- Curved panel for a toy robot's chest. One sits above the belt and an identical one, turned over, below it: 120,000 a year.
- Datum: middle of the panel's length and height, 3 mm ahead of the plane at its back; x across, y back, z up. Room: x ±27, z ±9, nothing behind y 3.
- Side beams lie against both ends, on 4 mm pins along x at y 0, z ±6.
- A cross beam lies behind the upper one, on pins along y at x ±18, z 6.
- The belt lies against the plane z -9, on short pins along z at x ±6, y -6; the lower panel has only the one at x 6.
- Pins have 4.8 mm collars, 0.6 into each piece. Their 4.6 mm barbs open 5.15 from the joint plane, those of the short pins 2.15.
- Load: the chest, about 55 g, and a child's pull of up to 19 N on each pin.
- The front is seen; it cannot be painted.

This is a visible skin with pin holes on four sides. A solid block 54 mm long would sink as it cools, so I make an ABS shell with a 1.3 mm wall, open at the back. Its front is an arc of 20 mm radius that runs from the upper edge forward to the belt, where a square shoulder 18 mm wide meets the beam.

The ends are 5.1 mm thick, because a pin's barb must open just behind them. They are cored from outside to leave a 1.2 mm web, and small rooms inside free the barbs. Each end has a third hole, at y -6, z -6, for other builds. Without a room there, the skin in front and below would hold the barb to 4 mm across where it needs 4.6, and a pin would grip only in part. So the lower room at each end runs on forward to y -6, 4.8 mm wide with a round end and 1 mm deep from x ±21.85; that leaves 0.55 mm of skin.

The two holes for the cross beam stand in round posts, and wells in the front keep them at the normal 6 mm length. The mould opens fore and aft; slides form the ends and the two holes underneath.

The part in CadQuery (millimetres):

```python
"""Chest panel."""

import math
import cadquery as cq

GRID = 6
EASE = 0.05  # each face lies this far inside its grid plane
BEAM = GRID - 2 * EASE
HALF = BEAM / 2
HOLE, STEP, STEP_DEEP, STEP_SLOPE = 4, 5, 0.8, 0.2  # pin hole with a step at each end
SEAT = EASE + STEP_DEEP  # from the grid plane to a step's floor
COLLAR = 4.8
CUBE = 3 * GRID
MOUTH = CUBE / 2  # half the shoulder's width
DRAFT, ROUND_DRAFT = 0.5, 1  # walls deeper than 3 lean by half a degree, round ones by one
PANEL_LONG, PANEL_RADIUS, PANEL_WALL = 54, 20, 1.3


def pin_hole(origin, way, long=GRID, far_step=True, x=None):
    """The kit's pin hole, from a grid plane at origin."""
    near = [(0, 0), (STEP / 2, 0), (STEP / 2, SEAT - STEP_SLOPE), (HOLE / 2, SEAT)]
    far = [(r, long - z) for r, z in near[::-1]] if far_step else [(HOLE / 2, long), (0, long)]
    hole = cq.Workplane("XZ").polyline(near + far).close().revolve(360, (0, 0, 0), (0, 1, 0))
    return cq.Workplane(obj=hole.val().moved(cq.Location(cq.Plane(origin, xDir=x, normal=way))))


def panel_body(half_long, wall=0):
    """In y and z, an arc over the end holes at (0, 6) and (-6, -6); with a wall, the room behind it."""
    upper, lower, r = cq.Vector(0, GRID), cq.Vector(-GRID, -GRID), HALF - wall
    up = cq.Vector(0, 1)
    chord = upper - lower
    centre = (upper + lower) * 0.5 + cq.Vector(chord.y, -chord.x).normalized() * math.sqrt(
        (PANEL_RADIUS - HALF) ** 2 - chord.Length ** 2 / 4
    )
    out = [(p - centre).normalized() for p in (upper, lower)]
    touch = [upper + out[0] * r, lower + out[1] * r]
    back, lean = HALF + wall, 0.08  # the flat faces lean from the parting, through the upper hole
    if wall:
        rear = [(back, -GRID - r - lean * 1.5), (back, GRID + r + lean)]
    else:
        rear = [(0, -GRID - r - lean), (back, -GRID - r), (back, GRID + r - lean)]
    return (
        cq.Workplane("YZ", origin=(-half_long, 0, 0))
        .moveTo(0, GRID + r)
        .threePointArc(upper + (up + out[0]).normalized() * r, touch[0])
        .threePointArc(centre + (out[0] + out[1]).normalized() * (PANEL_RADIUS - wall), touch[1])
        .threePointArc(lower + (out[1] - up).normalized() * r, lower - up * r)
        .polyline(rear, includeCurrent=True)
        .close()
        .extrude(2 * half_long)
    )


PANEL_END = PANEL_LONG / 2 - GRID + SEAT
PANEL_HOLES = [(0, GRID), (0, -GRID), (-GRID, -GRID)]
PANEL_CORING = [(1.7, -2.9), (1.7, 2.6), (-2.6, 2.6), (-3, 4.6), (-5.6, 1.4), (-7.2, -2.9)]

end, edge, front_holes = PANEL_LONG / 2 - EASE, -GRID - HALF, [(-CUBE, GRID), (CUBE, GRID)]


def facing_back(y):
    """The x-z workplane at y; its normal is -y."""
    return cq.Workplane("XZ", origin=(0, y, 0))


room = (
    panel_body(PANEL_END, PANEL_WALL)
    .intersect(facing_back(GRID).rect(2 * PANEL_END, 2 * CUBE).extrude(3 * GRID, taper=DRAFT))
    .cut(facing_back(-2 * GRID).pushPoints(front_holes).circle(4).extrude(2 - 2 * GRID, taper=ROUND_DRAFT))
    .cut(facing_back(-2).pushPoints(front_holes).circle(HALF).extrude(-2 - HALF, taper=ROUND_DRAFT))
    .cut(
        facing_back(-2 * GRID)
        .center(0, (-CUBE - GRID - SEAT) / 2)
        .rect(2 * MOUTH, CUBE - GRID - SEAT)
        .extrude(HALF - 2 * GRID, taper=DRAFT)
    )
)

panel = (
    panel_body(end)
    .cut(room)
    # square shoulder against the belt
    .union(facing_back(-GRID).center(0, (edge - GRID - 1.5) / 2).rect(2 * MOUTH, HALF - 1.5).extrude(HALF))
    .union(facing_back(-HALF).pushPoints(front_holes).circle(HALF).extrude(1 - HALF, taper=ROUND_DRAFT))
    .cut(
        facing_back(-2 * GRID)
        .pushPoints(front_holes)
        .circle((GRID + 0.2) / 2)
        .extrude(HALF - 2 * GRID, taper=ROUND_DRAFT)
    )
)
for x, z in front_holes:
    panel = panel.cut(pin_hole((x, -GRID / 2, z), (0, 1, 0)))

coring = cq.Sketch().polygon([*PANEL_CORING, PANEL_CORING[0]]).vertices().fillet(0.3)
for side in (-1, 1):
    for z in (-GRID, GRID):  # rooms for the pins' barbs
        panel = panel.cut(
            facing_back(HALF).center(side * (PANEL_END - 0.5), z).rect(1.2, STEP).extrude(HALF, taper=1.5)
        )
    for y, z in PANEL_HOLES:
        panel = panel.cut(pin_hole((side * PANEL_LONG / 2, y, z), (-side, 0, 0), GRID, False, x=(0, 1, 0)))
    panel = panel.cut(
        cq.Workplane("YZ", origin=(side * end, 0, 0))
        .placeSketch(coring)
        .extrude(side * (PANEL_END + 1.2 - end), taper=DRAFT)
    )
    inner = cq.Workplane("YZ", origin=(side * PANEL_END, 0, 0))
    panel = panel.cut(inner.moveTo(0, GRID).circle(COLLAR / 2).extrude(-side))
    # the lower room runs on forward to the third hole
    panel = panel.cut(inner.moveTo(-GRID / 2, -GRID).slot2D(GRID + COLLAR, COLLAR).extrude(-side))
    panel = panel.cut(pin_hole((side * GRID, -GRID, -1.5 * GRID), (0, 0, 1), GRID / 2, False))
    panel = panel.cut(
        cq.Workplane("XY", origin=(side * GRID, (-GRID - HALF) / 2, -GRID - SEAT))
        .slot2D(GRID - HALF + COLLAR, COLLAR, 90)
        .extrude(SEAT + 0.2)
    )

result = panel
```
